- Rear closing panel and control panel of a battery-driven indoor robot.
- Box 500 mm wide, on a steel frame; the panel reaches from 25 mm above ground (floor underside) to 623 mm (lid underside).
- Floor tabs 30 wide and 3 high, 150 mm each side of the centreline.
- Carries an emergency stop (head 40 mm), a main switch (lever 40 mm long) and three fuse holders (rims 28 mm), all for standard 22 mm panel holes, and one M16 charging socket.
- Fuse holders reach 45 mm inside. Batteries with their terminals fill the space behind up to 145 mm above ground.
- An attendant presses the stop over a 300 mm barrier; it should not be confused with the other controls.
- Quantity: one a year.

The panel carries only light controls and the press of a hand, so 1.5 mm S235, laser-cut flat to 500 × 598 mm, is enough once its edges are welded to the box frame.

The stop sits alone at 530 mm above ground, well over the barrier. The next control is 230 mm lower, so a hand going for the stop meets nothing else. Main switch and charging socket share a row at 240 mm, with two fuses above them at 300 mm. The 60 mm between rows leaves 26 mm between the switch's lever and the fuse rim above it. The third fuse is on the centreline at 190 mm, which keeps its body above the battery terminals.

Five holes are 22.3 mm and the socket's is 16.2 mm. Two notches, 30.2 mm wide, set the panel on the floor's tabs for welding. Paint follows.

The part in build123d (millimetres):

```python
"""Rear wall."""

from build123d import *

def grid(xs, ys):
    return [Vector(x, y) for x in xs for y in ys]


def both(size):
    return -size / 2, size / 2


BOX, BOX_H, GROUND = 500, 600, 25
WALL_T, FLOOR_T, LID_T = 1.5, 3, 2
HALF = BOX / 2
TOP = GROUND + BOX_H
RIM = TOP - LID_T
FLOOR_TABS, FLOOR_TAB_W, NOTCH_PLAY = grid(both(300), [HALF - WALL_T / 2]), 30, 0.2  # each wall sits on two, which are welded over
SOCKET_D = 16
SOCKET_PLAY = 0.2
STOP_BUTTON, MAIN_SWITCH, CHARGE_SOCKET = Vector(-130, 530), Vector(-130, 240), Vector(-60, 240)  # rear wall
FUSES = {"main": Vector(0, 190), "converter": Vector(-130, 300), "charger": Vector(-60, 300)}
BUTTON_HOLE, SOCKET_HOLE = 22.3, SOCKET_D + SOCKET_PLAY  # IEC 60947-5-1 and GX16
width = BOX
holes = [([STOP_BUTTON, MAIN_SWITCH, *FUSES.values()], BUTTON_HOLE), ([CHARGE_SOCKET], SOCKET_HOLE)]

with BuildPart() as plate:
    with BuildSketch():
        with Locations((0, (GROUND + RIM) / 2)):
            Rectangle(width, RIM - GROUND)
        with Locations([(p.X, GROUND) for p in FLOOR_TABS]):
            Rectangle(FLOOR_TAB_W + NOTCH_PLAY, 2 * FLOOR_T, mode=Mode.SUBTRACT)
        for points, d in holes:
            with Locations(points):
                Circle(d / 2, mode=Mode.SUBTRACT)
    extrude(amount=WALL_T)

result = plate.part
```
